Design the fixed axle for a chain roller in a barn robot. The roller is plastic, 50 mm across and 34 mm long with a 16 mm bore, and has to turn freely but stay on. The axle stands out from an 8 mm steel post with an upright slot 11 mm wide, along which it is set by hand as the chain wears; one M10 screw from the post's far side fixes it. A wall faces the post 46 mm away, so nobody can reach the axle's outer end. The chain pulls across the axle 27.4 mm from the post's face with up to 900 N. Damp and dust get in. Make 400 a year.

Everything must be done from the post's side, so the axle is one piece with its own thread, and it needs something to hold while the screw is tightened. Hexagon bar gives that: a foot 24 mm across flats and 6 mm thick takes a spanner, bears on the post and keeps the roller off it. The roller overhangs the foot, so the spanner must be a thin one, 5 mm at most; an ordinary 24 mm spanner is about 10 mm thick and doesn't go in.

The rest is turned to 15.8 mm, 0.2 mm under the roller's bore. A groove for a standard 16 mm circlip starts 35 mm from the foot, which leaves the roller about 1 mm of play. Overall length is 44 mm, so 2 mm stay free at the wall.

At the foot the bending moment is 900 × 21.4 = 19 N m, on a tube of 15.8 by 10 mm: about 60 MPa, easy for S235. The bore goes right through, with 24 mm of M10 thread from the foot. With 20 kN of clamp, friction holds about 3 kN in the slot. Zinc plating keeps rust off the journal.

CAD program (CadQuery, mm):

```python
"""Tensioner sleeve. The screw clamps its foot to the post, and the roller turns on it, between that foot and a circlip.
z points to the wall; z = 0 is the foot's face toward the roller, and the post's face is at z = -6."""

import math
import cadquery as cq

SLEEVE_D = 16
SLEEVE_L = 35
SLEEVE_JOURNAL, SLEEVE_FLATS, SLEEVE_FOOT, SLEEVE_THREAD = SLEEVE_D - 0.2, 24, 6, 24
SLEEVE_TIP = SLEEVE_L + 3
CLIP_GROOVE_D = 15.2
CLIP_GROOVE_W = 1.1
PITCH = {3: 0.5, 4: 0.7, 5: 0.8, 6: 1, 8: 1.25, 10: 1.5}


def tap_drill(d):
    return round(d - PITCH[d] + 0.001, 1)


journal = cq.Workplane("XY").circle(SLEEVE_JOURNAL / 2).extrude(SLEEVE_TIP).faces(">Z").edges().chamfer(0.3)
clip_groove = (
    cq.Workplane("XY", origin=(0, 0, SLEEVE_L))
    .circle(SLEEVE_D / 2)
    .circle(CLIP_GROOVE_D / 2)
    .extrude(CLIP_GROOVE_W)
)
foot = cq.Workplane("XY").polygon(6, SLEEVE_FLATS / math.cos(math.radians(30))).extrude(-SLEEVE_FOOT)

result = (
    journal.cut(clip_groove)
    .union(foot)
    .faces("<Z")
    .workplane(origin=(0, 0, -SLEEVE_FOOT))
    .hole(tap_drill(10))
    .faces("<Z")
    .workplane(origin=(0, 0, -SLEEVE_FOOT))
    .hole(10, SLEEVE_THREAD)
)
```
